This is the rear shell of a toy robot's turning head, 100,000 a year for indoor use; it meets the front shell at the seam plane y = 0 on an oval 21.7 mm to each side and 23.5 mm high about height 236.6, where the front offers a screw post at height 255.2 and two 2 mm pins at x ±11, height 223. It holds a 27 mm speaker that faces backwards at y −13, height 235, and half of each ear: a 12.4 mm disc at height 229, a bar up to 247.6, and a 1.3 mm tab from x 16 that reaches 6.8 mm behind the seam. Below, the head turns in a 14.3 mm hole through the body's wall, heights 212.7 to 214.5, braked by a 7 × 1.5 mm O-ring at 208.2 in a 9.7 mm seat, and four 0.8 mm leads pass through; inside the head a cable tie, 4.2 mm across, binds them and must stop at the neck when they are pulled.

Speaker and ears go in from the seam side, and the shell is one ABS moulding that opens straight backwards, with 1.8 mm walls.

The speaker drops into a round collar and is glued on a ledge at y −13. Nineteen 1.8 mm holes, one in the middle and rings of six and twelve, let out the sound through about 50 mm². They widen outwards, so the mould's pins release.

Half of the neck is moulded on. Its 14 mm collar has 0.15 mm of clearance all round, a 20 mm flange keeps the head from being pulled out, and a 7.2 mm peg with a bead keeps the O-ring on. The leads run through a 3.4 mm hole.

Slotted ribs trap the ears' tabs when the head closes, so the ears need no fastener. One screw sits in a deep well near the crown, and two sockets take the pins. Six shallow grooves decorate the crown.

CAD program (CadQuery, mm):

```python
"""Head back."""

import math
import cadquery as cq

NECK_Z = 214.5
WALL = 1.8
DRAFT, SKIN_DRAFT, CORE_DRAFT = 1, 1.5, 0.7
DEEP = 36                                     # past every wall: bosses and ribs end where they meet it
SCREW_PILOT, SCREW_CLEAR, SCREW_WELL = 1.55, 2.3, 4.3
SPIGOT, SEAT = 0.8, 2.2                       # a post's spigot past the seam; a screw head above the seam
RING = 7
RING_PEG = RING + 0.2
RING_BEAD = RING + 1


def tan(degrees):
    return math.tan(math.radians(degrees))


def polar(at, radius, degrees):
    return at[0] + radius * math.cos(math.radians(degrees)), at[1] + radius * math.sin(math.radians(degrees))


def rect(a0, a1, b0, b1):
    return [(a0, b0), (a1, b0), (a1, b1), (a0, b1)]


def lathe(at, profile):
    """A body of revolution from its profile, (radius, h), with h toward the back."""
    plane = cq.Plane((at[0], 0, at[1]), (1, 0, 0), (0, 0, -1))
    return cq.Workplane(plane).polyline(profile).close().revolve(360, (0, 0, 0), (0, 1, 0))


def peg(at, d, h0, h1, draft=DRAFT):
    """A pin or bore, d across at h0, that narrows toward h1 by its draft."""
    return lathe(at, [(0, h0), (d / 2, h0), (d / 2 - abs(h1 - h0) * tan(draft), h1), (0, h1)])


def contour(plane, corners, h, inset=0):
    """A closed outline of corners (a, b, radius), set in by inset."""
    frame = cq.Plane.named(plane)
    points = [cq.Vector(c[0], c[1], 0) for c in corners]
    hand = math.copysign(1, sum(p.cross(q).z for p, q in zip(points, points[1:] + points[:1])))
    ends = []
    for k, corner in enumerate(corners):
        u = (points[k] - points[k - 1]).normalized()
        v = (points[(k + 1) % len(points)] - points[k]).normalized()
        tip = points[k] + cq.Vector(0, 0, 1).cross(u + v) * (hand * inset / (1 + u.dot(v)))
        radius = corner[2] if len(corner) > 2 else 0
        if radius:
            radius = max(radius - inset * hand * math.copysign(1, u.cross(v).z), 0.1)
        half = math.acos(u.dot(v)) / 2
        leg = radius * math.tan(half)
        middle = tip + (v - u).normalized() * (radius * (1 / math.cos(half) - 1))
        ends.append((tip - u * leg, middle, tip + v * leg, radius))

    def place(v):
        return frame.toWorldCoords((v.x, v.y, h))

    edges = []
    for (start, middle, end, radius), following in zip(ends, ends[1:] + ends[:1]):
        if radius:
            edges.append(cq.Edge.makeThreePointArc(place(start), place(middle), place(end)))
        if (following[0] - end).Length > 1e-6:
            edges.append(cq.Edge.makeLine(place(end), place(following[0])))
    return cq.Wire.assembleEdges(edges)


def prism(plane, corners, h0, h1, draft=DRAFT, inset=0):
    """A rib, pad or window with that outline at h0, narrowing toward h1 by its draft."""
    outlines = [contour(plane, corners, h0, inset), contour(plane, corners, h1, inset + abs(h1 - h0) * tan(draft))]
    return cq.Workplane(obj=cq.Solid.makeLoft(outlines, True))


def even(rows, step, crowd=0):
    """Rows at steps that crowd toward both ends, on curves that pass through the given ones and never overshoot them."""
    steps = [math.hypot(b[0] - a[0], max(abs(v - u) for u, v in zip(a[1:], b[1:]))) for a, b in zip(rows, rows[1:])]
    rates = [[(v - u) / h for u, v in zip(a, b)] for a, b, h in zip(rows, rows[1:], steps)]
    slopes = [rates[0], *([2 * p * q / (p + q) if p * q > 0 else 0 for p, q in zip(a, b)] for a, b in zip(rates, rates[1:])), rates[-1]]
    out, count = [], max(round(sum(steps) / step), 4)
    for i in range(count + 1):
        s, k = sum(steps) * (i / count - crowd * math.sin(math.tau * i / count)), 0
        while k < len(steps) - 1 and s > steps[k]:
            s, k = s - steps[k], k + 1
        t, h = s / steps[k], steps[k]
        out.append([(1 + 2 * t) * (1 - t) ** 2 * a + t * (1 - t) ** 2 * h * p + t * t * (3 - 2 * t) * b + t * t * (t - 1) * h * q
                    for a, b, p, q in zip(rows[k], rows[k + 1], slopes[k], slopes[k + 1])])
    return out


def arch(poles):
    """A smooth edge over six poles: two cubic arcs that meet at the crown."""
    p0, p1, p2, p3, p4, p5 = poles
    crown, count = (p2 + p3) * 0.5, 8
    points = [p0]
    for a, b, c, d in ((p0, p1, p2, crown), (crown, p3, p4, p5)):
        for k in range(1, count + 1):
            t = k / count
            points.append(a * (1 - t) ** 3 + b * (3 * t * (1 - t) ** 2) + c * (3 * t * t * (1 - t)) + d * t ** 3)
    return cq.Edge.makeSpline(points, tangents=[(p1 - p0) * 6, (p5 - p4) * 6],
                              parameters=[k / (2 * count) for k in range(2 * count + 1)], scale=False)


def limb(rows, full, step=2.5, crowd=0.08):
    """Half of a link's skin, standing on its seam plane and lofted along z. A row (z, half width, height)
    is one section: fullness 0.55 is an ellipse and 1 nearly square."""
    chain = even(rows, step, crowd)
    z0, z1, sections = chain[0][0], chain[-1][0], []
    for k, (z, half, high) in enumerate(chain):
        below, above = chain[max(k - 1, 0)], chain[min(k + 1, len(chain) - 1)]
        steep = min(math.hypot(1, abs(above[1] - below[1]) / (above[0] - below[0])), 3)
        lean = min(high * tan(SKIN_DRAFT) * steep, half / 4)
        shear = tan(SKIN_DRAFT) * (z0 + z1 - 2 * z) / (z1 - z0)
        points = [(-half, 0), (-half + lean * full, high * full), ((-half + lean) * full, high),
                  ((half - lean) * full, high), (half - lean * full, high * full), (half, 0)]
        poles = [cq.Vector(a, -h, z + shear * h) for a, h in points]
        sections.append(cq.Wire.assembleEdges([arch(poles), cq.Edge.makeLine(poles[-1], poles[0])]))
    # the seam is a true plane
    *skin, seam = sorted(cq.Solid.makeLoft(sections).Faces(), key=lambda f: f.Center().y)
    seam = cq.Face.makeFromWires(seam.outerWire())
    return cq.Workplane(obj=cq.Solid.makeSolid(cq.Shell.makeShell([*skin, seam])))


def rib(corners, h0=0):
    """A rib from the wall, with that outline at its free edge."""
    return prism("XZ", corners, h0, DEEP, -CORE_DRAFT)


def boss(at, d, toward):
    """A boss from the wall, webbed to the side wall that lies toward (degrees)."""
    c, s = math.cos(math.radians(toward)), math.sin(math.radians(toward))
    corners = [(-d / 2, -d / 2, d / 2), (d / 2 + 4, -d / 2, 0), (d / 2 + 4, d / 2, 0), (-d / 2, d / 2, d / 2)]
    return rib([(at[0] + a * c - b * s, at[1] + a * s + b * c, r) for a, b, r in corners])


def well(at):
    """The screw's well and clearance hole."""
    r, socket, clear = SCREW_WELL / 2, SCREW_PILOT / 2 + 1.2, SCREW_CLEAR / 2
    return lathe(at, [(0, -1), (socket + 0.05, -1), (socket - 0.05, SPIGOT + 0.05), (clear, SPIGOT + 0.05),
                      (clear, SEAT), (r, SEAT), (r + (DEEP - SEAT) * tan(CORE_DRAFT), DEEP), (0, DEEP)])


def ring_peg(top):
    """The profile of a peg's end, which keeps its O-ring behind a bead."""
    r, bead = RING_PEG / 2, RING_BEAD / 2
    return [(r, top), (r, top - 2.2), (bead, top - 2.5), (bead, top - 2.8), (r - 0.2, top - 3.4)]


NECK_D, NECK_FLANGE, NECK_HOLE = 14, 10, 3.4  # the leads' tie rests on the rim of that hole
NECK_UNDER, NECK_FLANGE_T = NECK_Z - WALL - 0.5, 2.7  # the flange's top, and its thickness


def both_sides(*features):
    return [*features, *(feature.mirror("YZ") for feature in features)]


HEAD_Z, HEAD_HALF, HEAD_BACK, HEAD_HIGH, HEAD_BASE = 236.6, 21.7, 23.3, 23.5, NECK_Z + 0.1
HEAD_SCREW, HEAD_PIN = (0, 255.2), (11, 223)
GRILLE, GRILLE_RINGS, GRILLE_HOLE = (0, 235), ((0, 1), (4.2, 6), (8.2, 12)), 1.8
CROWN_GROOVES = (4.5, 8.5, 12.2)              # their distances from the middle
SPEAKER_D, SPEAKER_FACE = 27, 13
EAR = (0, 229)
EAR_R = 6.2
EAR_BACK = 16
EAR_BAR = [(-3.6, 231), (3.6, 231), (3.9, 245.3, 1), (0, 247.6, 1.5), (-3.9, 245.3, 1)]


def skull(by=0, base=HEAD_BASE):
    """Half of the head's skin, grown by so much."""
    high, depth = HEAD_HIGH + by, HEAD_BACK + by
    first, last = math.asin((base - HEAD_Z) / high), math.radians(86)
    angles = [first + (last - first) * k / 24 for k in range(25)]
    return limb([(HEAD_Z + high * math.sin(a), (HEAD_HALF + by) * math.cos(a), depth * math.cos(a)) for a in angles], .555)


def crown_groove(x):
    """A shallow groove over the crown, which fades toward the back."""
    top, radius = HEAD_HIGH * math.sqrt(1 - (x / HEAD_HALF) ** 2), 1.6
    sweep = 1.14 * top
    return (
        cq.Workplane("XZ", origin=(x * 1.05, 0, HEAD_Z + top + radius - 0.75 - sweep))
        .moveTo(0, -sweep)
        .circle(radius)
        .revolve(360, (0, 0, 0), (1, 0, 0))
    )


def cut_all(body, tools):
    for tool in tools:
        body = body.cut(tool)
    return body


r = SPEAKER_D / 2 + 0.08
hollow = cut_all(skull(-WALL, HEAD_BASE + WALL), [
    boss(HEAD_SCREW, SCREW_WELL + 2.5, 90),
    *both_sides(rib(rect(EAR_BACK - 1.7, 23, 235.6, 237.6), 4.2)
                .cut(prism("XZ", rect(EAR_BACK - 0.1, EAR_BACK + 1.4, 234, 240), 7.5, 0, -2))),  # slotted for the ears' tabs
    lathe(GRILLE, [(r + 0.1, SPEAKER_FACE - 2.5), (r + 1.4, SPEAKER_FACE - 2.5), (r + 1.7, 25),
                   (r - 1.5, 25), (r - 1.2, SPEAKER_FACE), (r, SPEAKER_FACE)]),
    *both_sides(boss(HEAD_PIN, 4.4, -45)),
])

shell = cut_all(skull(), both_sides(*(crown_groove(x) for x in CROWN_GROOVES))).cut(hollow)

r, under, below = NECK_D / 2, NECK_UNDER, NECK_UNDER - NECK_FLANGE_T
neck = [(0, HEAD_BASE + 1), (r, HEAD_BASE + 1), (r, under + 0.1), (NECK_FLANGE, under), (NECK_FLANGE, below + 0.1),
        *ring_peg(below), (0, below - 3.5)]
shell = shell.union(
    cq.Workplane("XZ").polyline([(-a, z) for a, z in neck]).close().revolve(180, (0, 0, 0), (0, 1, 0))
)
shell = shell.cut(
    cq.Workplane("XZ")
    .polyline([(0, below - 4), (NECK_HOLE / 2, below - 4), (NECK_HOLE / 2, under - 0.5), (r - WALL, under - 0.4),
               (r - WALL, HEAD_BASE - 0.2), (NECK_HOLE / 2, HEAD_BASE), (NECK_HOLE / 2, HEAD_BASE + 3), (0, HEAD_BASE + 3)])
    .close()
    .revolve(360, (0, 0, 0), (0, 1, 0))
)

ear = cq.Workplane("YZ", origin=(EAR_BACK - 1.6, *EAR)).circle(EAR_R + 0.1).extrude(26 - (EAR_BACK - 1.6))
shell = cut_all(shell, both_sides(prism("YZ", EAR_BAR, EAR_BACK, 26, 0, inset=-0.1), ear))
shell = cut_all(shell, [well(HEAD_SCREW), *both_sides(peg(HEAD_PIN, 2.12, 0, 2.8))])
shell = cut_all(shell, [peg(polar(GRILLE, radius, 90 + 360 * k / count), GRILLE_HOLE, 18, 25, -0.6)
                        for radius, count in GRILLE_RINGS for k in range(count)])

result = shell
```
